An underwater floodlight carries its LED driver outside the lamp body, in a housing of its own. Heights are from the seat on the lamp.

- Seat: a flat of 37 diameter with an M16 × 1.5 thread, 11 deep. A 16 × 2 O-ring lies round the thread's mouth, in a recess of 21 diameter, 1.5 deep. Two leads pass through into the lamp.
- Driver: potted, 21.6 diameter, 30 long, up to 3 W of heat.
- Socket on the side: M8, thread 6 long, face seal, hexagon 11. It needs wiring space beyond the driver.
- Cap at the far end: M30 × 1.5 thread, 10 long, with a 27.5 × 2 O-ring under its rim that seals in a 30.8 bore.
- It must be possible to tighten the housing on its seat without marking it.
- 0.2 MPa, brackish water; 12 a year.

Acetal does not corrode and cuts clean threads, so the can is turned from 40 mm bar and needs no coating. It insulates, but 3 W through a wall from 22 to 36 diameter over 30 mm warms the driver by only about 26 K, and the 0.2 of air round the driver adds about 11 K, which makes 37 K above the water.

The length adds up from the contents: a 6 floor, 30 of driver, 17 for socket and wiring, and 13 for the cap's thread, 66 in all. The 36 outside fits the 37 seat.

Below the floor an M16 nipple, 11 long, has an 8 bore for the leads. Its top 1.2 is plain, so the O-ring lies on a smooth land and not on thread.

The socket needs a flat to seal on, so a 14 spot face is cut 1.5 into the side at 46. Two 3 mm holes low in the wall take a pin spanner. They are 3 deep, and their points stop 3 short of the bore.

The model, in build123d:

```python
"""Driver can."""

from math import hypot, radians, tan
from build123d import *

LEAD = 0.5  # lead-in chamfer
DRIVER_CAN_D = 36
DRIVER_CAN_L = 66
DRIVER_BORE = 22
DRIVER_THREAD = 30
DRIVER_PORT = 46


class Radius(float):
    """Rounds a corner of a turned outline, in place of a chamfer."""


def broken(corners):
    """A turned outline of corners (diameter, z) or (diameter, z, chamfer), with its chamfers drawn."""
    points = []
    for before, here, after in zip([corners[-1], *corners[:-1]], corners, [*corners[1:], corners[0]]):
        if len(here) == 2 or isinstance(here[2], Radius):
            points.append(here[:2])
            continue
        for other in (before, after):
            part = here[2] / hypot((other[0] - here[0]) / 2, other[1] - here[1])
            points.append((here[0] + (other[0] - here[0]) * part, here[1] + (other[1] - here[1]) * part))
    return points


def half_section(corners):
    face = Face(Wire.make_polygon([(d / 2, 0, z) for d, z in broken(corners)]))
    for d, z, radius in [corner for corner in corners if isinstance(corner[-1], Radius)]:
        face = face.fillet_2d(radius, [face.vertices().sort_by_distance((d / 2, 0, z))[0]])
    return face


def groove(d, root, z, width):
    """Four corners of a groove, met on the way up along z."""
    return [(d, z), (root, z), (root, z + width), (d, z + width)]


class RoundCut(BasePartObject):
    """A hole of the given outline, down from each current location."""

    def __init__(self, corners):
        super().__init__(Solid.revolve(half_section(corners), 360, Axis.Z), mode=Mode.SUBTRACT)


def drill_point(d, depth):
    return [(d, -depth), (0, -depth - d / 2 / tan(radians(59)))]


def blind_hole(d, depth):
    return [(0, 0), (d, 0), *drill_point(d, depth)]


def plain_hole(d, depth):
    return [(0, 0), (d, 0), (d, -depth), (0, -depth)]


RELIEF_W = 2.65
NIPPLE_L = 11
DRIVER_FLOOR = 6
DRIVER_CAP_L = 10
DRIVER_SEAL_D = 30.8
NIPPLE_LAND, NIPPLE_RELIEF, SPOT_FACE_D, SPOT_FACE = 1.2, 2, 14, 1.5
SPANNER_D, SPANNER_DEPTH, SPANNER_Z = 3, 3, 5  # a pin spanner screws the can into the lamp
DRIVER_CAN = [
    (8, -NIPPLE_L), (16, -NIPPLE_L, 1), *groove(16, 13.8, -NIPPLE_LAND - NIPPLE_RELIEF, NIPPLE_RELIEF), (16, 0), (DRIVER_CAN_D, 0, LEAD), (DRIVER_CAN_D, DRIVER_CAN_L),
    (DRIVER_SEAL_D, DRIVER_CAN_L, LEAD), (DRIVER_SEAL_D, DRIVER_CAN_L - RELIEF_W), (DRIVER_THREAD, DRIVER_CAN_L - RELIEF_W), (DRIVER_THREAD, DRIVER_CAN_L - DRIVER_CAP_L - 3),
    (DRIVER_BORE, DRIVER_CAN_L - DRIVER_CAP_L - 3), (DRIVER_BORE, DRIVER_FLOOR), (8, DRIVER_FLOOR)]
DRIVER_PORT_AT = Pos(0, DRIVER_CAN_D / 2 - SPOT_FACE, DRIVER_PORT) * Rot(-90, 0, 0)

with BuildPart() as p:
    revolve(half_section(DRIVER_CAN), Axis.Z)
    with Locations(DRIVER_PORT_AT):
        Cylinder(SPOT_FACE_D / 2, 2 * SPOT_FACE, align=(Align.CENTER, Align.CENTER, Align.MIN), mode=Mode.SUBTRACT)
        RoundCut(plain_hole(8, DRIVER_CAN_D / 4))
    with Locations(*[Pos(s * DRIVER_CAN_D / 2, 0, SPANNER_Z) * Rot(0, s * 90, 0) for s in (-1, 1)]):
        RoundCut(blind_hole(SPANNER_D, SPANNER_DEPTH))

result = p.part
```
